This is the right half of a housing in which water beats a flapper to and fro, to drive a pool cleaner. Its axis rises at 45° from a point 31 mm above the floor; s runs along it.

- Left half: meets it on the middle plane, with a 1.5 mm lip and four spring loops, above and below at s = 55 and 160, 8.8 mm wide inside at the root and 7.4 mm at the bar, which catches 10.2 mm past the middle plane.
- Pin: 4 x 40 mm, across the housing at s = 80, 4 mm under the axis, to be held fast here.
- Flapper: a wedge 60 mm long and 27 mm wide, hung by its narrow end, swinging 18°.
- Inlet: a sleeve 61.3 x 33.3 mm, centred 2 mm toward the hose, from 13 mm above the floor.
- Outlet: a 40 mm tube from s = 210, with a 40 x 2 mm O-ring at s = 220.
- Seats: a ring 29.3 mm above the floor, bore radius 43 mm, within a rim of 47.1 mm radius, and a wall at s = 218.5 with a 48 mm hole.

The flow is 70 l/min at 0.3 bar suction. Nuts of 14 mm must pass; shut, a small flow must remain. It is hidden from the sun, in chlorinated water. 30,000 a year.

Out of the sun, ABS will do, and it moulds accurately. Everything inside stands up from the side wall, so one core forms it without slides.

The half duct is 14 mm deep with 2.5 mm walls, which gives the flapper 0.5 mm a side. A sill stops it at the end of its swing. Open, it leaves 54 x sin 18°, less 0.2 mm at its round nose, or about 16.5 mm, enough for a nut. A lip on the other side leaves a 5 mm pilot gap when it is shut. Behind the pin a hood and a dividing wall keep main and pilot passage apart until they near the outlet.

Suction could draw the flat wall onto the flapper, so three ribs stiffen it outside. The pin's blind hole is 3.94 mm, which grips the 4 mm pin.

The O-ring's groove leaves 1.6 mm round the tube and squeezes the cord by 20%. A plate of 46.9 mm radius rests on the ring, and a shoulder meets the wall. Four catches take the loops, and a recess takes the lip.

The model, in FreeCAD:

```python
"""Right valve chamber."""

import math
import FreeCAD as App
import Part
from FreeCAD import Vector

wall = 2.5
draft, shut_off = 0.6, 4  # degrees: on walls, and where the mould's halves meet in an opening
loose = 0.2
tube_angle, tube_z = 45, 31
along = Vector(-math.cos(math.radians(tube_angle)), 0, math.sin(math.radians(tube_angle)))
across = Vector(along.z, 0, -along.x)
tube_plane = App.Placement(Vector(0, 0, tube_z), App.Rotation(across, Vector(0, 1, 0), along))
tube_side = App.Placement(Vector(0, 0, tube_z), App.Rotation(across, along, Vector(0, -1, 0)))  # the seam, in (t, s)
seam = App.Placement(Vector(0, 0, 0), App.Rotation(Vector(1, 0, 0), 90))  # the seam, in (x, z)


def on_tube(s, t):
    """(x, z) of a place on the seam."""
    spot = tube_side.multVec(Vector(t, s, 0))
    return spot.x, spot.z


floor_z = 29.5
tube_r, tube_wall, tube_span = 20, 2, (210, 375.2)
guide_r = tube_r + loose
collar_s = 221
duct_t, duct_side, duct_round = (-25, 29), 14, 5
throat_x, throat_z = (-30, 26), 13
taper_s, septum_end, meeting_t = 100, 180, (-23.5, 25)  # the walls draw in to where the passages meet
outlet_s, outlet_cone, socket_end = 207, 10, 228
rib_thick_in, fairing_long = 2.2, 50  # hood, septum, sill and lip; the fairing behind the hood
lip_high, lip_clear = 1.5, 0.15
seal_s = 220
seal_groove = (1.6, 2.8)
pilot_r, shoulder_r, shoulder_half = 23.8, 28, 16  # the outlet stands in the hole of the wall at s = 218.5, and the shoulder bears against that wall
plate_r, plate_half, plate_flat = 46.9, 24, 46  # the ring above the floor carries the housing by this plate; the gate's stub stands on the flat
pin_t = -4
pin_s = 80
pin_long = 40
pin_boss = (9, 23)
pin_hole = 3.94  # the pin is pressed into the right half, so that only the flapper's eye wears
flapper_long = 60
flapper_nose = 5
flapper_angle = 8
flapper_rest = -6
flapper_swing = 18
grit_clear = 1
pilot_gap = 5
side_ribs_s, side_rib_thick, side_rib_y, side_rib_r = (36, 50, 64), 1.6, 23, 30  # they keep the suction from drawing the walls onto the flapper
sill_land, rest_pad, rest_pad_high = 6, (46, 56), 3
latch_s = (55, 160)
latch_wide = 14
latch_leg = 3
latch_long = 10
latch_off, latch_catch = 0.7, 0.8
foot_r = 54
FAR = 900


def slope(degrees):
    return math.tan(math.radians(degrees))


def polygon(points):
    corners = [Vector(*p) for p in points]
    return Part.makePolygon(corners + corners[:1])


def rectangle(x, y, wide, high):
    """The corners of a rectangle, from its low one."""
    return [(x, y), (x + wide, y), (x + wide, y + high), (x, y + high)]


def normals(points):
    """The way out of each side of a counterclockwise outline."""
    corners = [Vector(*p) for p in points]
    return [(b - a).cross(Vector(0, 0, 1)).normalize() for a, b in zip(corners, corners[1:] + corners[:1])]


def grown(points, amount):
    """A counterclockwise outline with its sides moved out, and sharp corners."""
    out = normals(points)
    return [Vector(*p) + (a + b) * (amount / (1 + a.dot(b))) for p, a, b in zip(points, out[-1:] + out, out)]


def rounded(points, r):
    """A counterclockwise outline with its sides moved out by r, and round corners."""
    out = normals(points)
    edges = []
    for p, q, a, b in zip(points, points[1:] + points[:1], out[-1:] + out, out):
        edges.append(Part.Arc(p + a * r, p + (a + b).normalize() * r, p + b * r).toShape())
        edges.append(Part.LineSegment(p + b * r, q + b * r).toShape())
    return Part.Wire(edges)


def drafted(points, high, taper=draft):
    """The solid on a counterclockwise outline, which draws in as it rises."""
    top = polygon(grown(points, -high * slope(taper))).translated(Vector(0, 0, high))
    return Part.makeLoft([polygon(points), top], True, True)


def turned(points):
    """The solid of revolution about z of an outline in (r, z)."""
    face = Part.Face(polygon([(0, r, z) for r, z in points]))
    return face.revolve(Vector(0, 0, 0), Vector(0, 0, 1), 360)


def left_of(y):
    """All that lies on the left of y."""
    return Part.makeBox(FAR, FAR, FAR, Vector(-FAR / 2, y - FAR, -FAR / 2))


pin_plane = App.Placement(tube_side.multVec(Vector(pin_t, pin_s, 0)), tube_side.Rotation)
flapper_r = math.hypot(flapper_long, flapper_nose)
flapper_shut = flapper_rest + flapper_swing


def duct_outline(grow):
    """The water's way on the seam, from the mouth to the outlet, grown by a wall."""
    outlet = tube_r - tube_wall - 0.5
    lower, upper = (
        [
            (x, tube_z + (t - x * across.x) / across.z),
            on_tube(taper_s, t),
            on_tube(septum_end, meeting),
            on_tube(outlet_s, math.copysign(outlet, t)),
        ]
        for x, t, meeting in zip(throat_x, duct_t, meeting_t)
    )
    return grown([*((x, throat_z - 6) for x in throat_x), *upper, *lower[::-1]], grow)


def duct(grow):
    deep = duct_side + grow
    solid = drafted(duct_outline(grow), deep).transformed(seam.toMatrix())
    edges = [
        e for e in solid.Edges
        if e.CenterOfMass.y < -deep + 0.01
        and e.CenterOfMass.z > throat_z
        and (e.CenterOfMass - tube_plane.Base).dot(along) < outlet_s - 2
    ]
    return solid.makeFillet(duct_round - wall + grow, edges)


def latch_places():
    """On the outside of the upper and the lower wall, at the seam: x points out of the wall, z to the left."""
    places = []
    left = Vector(0, -1, 0)
    for t, meeting in zip(duct_t, meeting_t):
        for s in latch_s:
            lean = (meeting - t) / (septum_end - taper_s) * (s > taper_s)
            out = (across - along * lean).normalize() * math.copysign(1, t)
            spot = tube_side.multVec(Vector(t + lean * (s - taper_s), s, 0)) + out * wall
            places.append(App.Placement(spot, App.Rotation(out, left.cross(out), left)))
    return places


def latch_pads():
    """The catches for the left half's loops."""
    wide = latch_wide - 2 * latch_leg - 1.2
    pad = drafted(rectangle(-0.5, -wide / 2, 0.5 + latch_off + latch_catch, wide), latch_long)
    return [pad.transformed(place.toMatrix()) for place in latch_places()]


def chamber_outside():
    """The half as a solid; it is drawn on the left, and then mirrored."""
    outer, (boss_d, boss_y) = guide_r + wall, pin_boss
    shoulder_s = collar_s - wall - shoulder_r * slope(draft) - loose

    below_mouth = Part.makeBox(FAR, FAR, FAR, Vector(-FAR / 2, -FAR / 2, throat_z - FAR))
    below_mouth = below_mouth.rotated(Vector(0, 0, throat_z), Vector(1, 0, 0), -shut_off)
    body = duct(wall).cut(below_mouth)

    cone = [(0, outlet_s - outlet_cone - wall), (duct_side + 1, outlet_s - outlet_cone - 1), (outer, outlet_s + 1)]
    outlet = turned([*cone, (outer, seal_s - 5), (pilot_r, seal_s - 3.5), (pilot_r, seal_s + 3), (outer, seal_s + 5), (outer - 0.4, socket_end), (0, socket_end)])
    parts = [outlet.transformed(tube_plane.toMatrix())]

    shoulder = drafted(rectangle(-shoulder_half, shoulder_s - wall, 2 * shoulder_half, wall), shoulder_r + 1)
    shoulder = shoulder.transformed(tube_side.toMatrix())
    parts.append(shoulder.common(Part.makeCylinder(shoulder_r, FAR, tube_plane.Base, along)))

    plate = drafted(rectangle(plate_flat - 2 * foot_r, foot_top, 2 * foot_r, wall), plate_half)
    plate = plate.transformed(seam.toMatrix())
    parts.append(plate.common(Part.makeCylinder(plate_r, FAR)))

    middle = sum(duct_t) / 2
    rib_round = Part.makeCylinder(side_rib_r, FAR, tube_side.multVec(Vector(middle, 0, 0)), along)
    for s in side_ribs_s:
        rib = drafted(rectangle(middle - side_rib_r, s - side_rib_thick / 2, 2 * side_rib_r, side_rib_thick), side_rib_y - duct_side - 1)
        rib = rib.translated(Vector(0, 0, duct_side + 1)).transformed(tube_side.toMatrix())
        parts.append(rib.common(rib_round))

    boss = turned([(0, duct_side + 1), (boss_d / 2 + 0.05, duct_side + 1), (boss_d / 2 - 0.05, boss_y - 0.6), (boss_d / 2 - 0.6, boss_y), (0, boss_y)])
    parts.append(boss.transformed(pin_plane.toMatrix()))
    parts.extend(latch_pads())
    return body.multiFuse(parts).removeSplitter().common(left_of(0))


def tube_socket():
    """The outlet, the drive tube's seat and the groove of its seal."""
    bore, groove, below, above = tube_r - tube_wall, tube_r + seal_groove[0], seal_s - seal_groove[1] / 2, seal_s + seal_groove[1] / 2
    seat = [(duct_side - 1, outlet_s - outlet_cone), (bore, outlet_s - 1), (bore, tube_span[0]), (guide_r, tube_span[0]), (guide_r, below), (groove, below), (groove, above), (guide_r, above)]
    lead_in = [(guide_r, socket_end - 2), (guide_r + 1.2, socket_end), (guide_r + 1.2, socket_end + 5)]
    socket = turned([(0, outlet_s - outlet_cone), *seat, *lead_in, (0, socket_end + 5)])
    return socket.transformed(tube_plane.toMatrix())


def chamber_ribs():
    """What stands in the water's way, about the pin: the sill, the pilot's lip, and the hood with the septum behind it."""
    thick, hood, far = rib_thick_in, flapper_nose + grit_clear + rib_thick_in, 22
    corner = flapper_angle + math.degrees(math.atan(flapper_nose / flapper_long))
    high = duct_side + 1
    origin, axis = Vector(0, 0, 0), Vector(0, 0, 1)

    face, land = flapper_nose + 0.02, sill_land - flapper_long
    sill = drafted([(face, -flapper_long), (face + far, -flapper_long), (face + far, thick - flapper_long), (face + thick, thick - flapper_long), (face + thick, land), (face, land)], high, -draft)
    sill = sill.rotated(origin, axis, flapper_shut + flapper_angle)

    lip = drafted(rectangle(-far, -flapper_r - grit_clear - thick, far, thick), high, -draft)
    lip = lip.rotated(origin, axis, flapper_shut - corner - math.degrees(pilot_gap / flapper_r))

    septum = drafted([(-hood, 0), (hood, 0), (hood, 2), (thick - hood, fairing_long), (thick - hood, septum_end - pin_s), (-hood, septum_end - pin_s)], high, -draft)
    core_round, drawn_in = 1.2, high * slope(draft)
    cored = grown([(thick - hood, hood), (hood - 2 * thick, hood), (thick - hood, fairing_long - 4 * thick)], -core_round)
    core = Part.makeLoft([rounded(cored, core_round), rounded(cored, core_round - drawn_in).translated(Vector(0, 0, high))], True, True)
    eye_r = flapper_nose + grit_clear
    eye = turned([(0, 0), (eye_r, 0), (eye_r - drawn_in, high), (0, high)])
    septum = septum.cut(core).cut(eye)

    low = duct_side - rest_pad_high
    # the pad that the open flapper rests on
    pad = drafted(rectangle(low * slope(draft) - face - far / 2, -rest_pad[1], far / 2, rest_pad[1] - rest_pad[0]), rest_pad_high + 1, -draft)
    pad = pad.translated(Vector(0, 0, low)).rotated(origin, axis, flapper_rest - flapper_angle)
    return [rib.transformed(pin_plane.toMatrix()) for rib in (sill, lip, septum, pad)]


def chamber_room():
    """The hollow of the half: the main and the pilot passage, which meet at the outlet, and the pin's hole."""
    hole, deep = pin_hole / 2, pin_long / 2
    room = duct(0).fuse(tube_socket()).removeSplitter().common(left_of(0))
    for rib in chamber_ribs():
        room = room.cut(rib)
    pin = turned([(0, duct_side - 1), (hole + 0.4, duct_side - 1), (hole + 0.4, duct_side), (hole, duct_side + 0.4), (hole, deep), (0, deep)])
    return room.fuse(pin.transformed(pin_plane.toMatrix())).removeSplitter()


def chamber_lip():
    """The step along both walls that sets the halves to each other."""
    outlines = [
        duct_outline(wall / 2 - 0.1 + lip_clear),
        duct_outline(-lip_clear),
        [(-FAR, throat_z + 3 - lip_clear), (FAR, throat_z + 3 - lip_clear), on_tube(septum_end + lip_clear, FAR / 3), on_tube(septum_end + lip_clear, -FAR / 9)],
    ]
    outside, inside, reach = (Part.Face(polygon(points)).extrude(Vector(0, 0, lip_high + lip_clear)) for points in outlines)
    return outside.cut(inside).common(reach).transformed(seam.toMatrix())


def make_right_valve_chamber():
    part = chamber_outside().cut(chamber_room()).cut(chamber_lip()).removeSplitter()
    return part.mirror(Vector(0, 0, 0), Vector(0, 1, 0))


foot_top = floor_z - loose

result = make_right_valve_chamber()
Part.show(result)
```
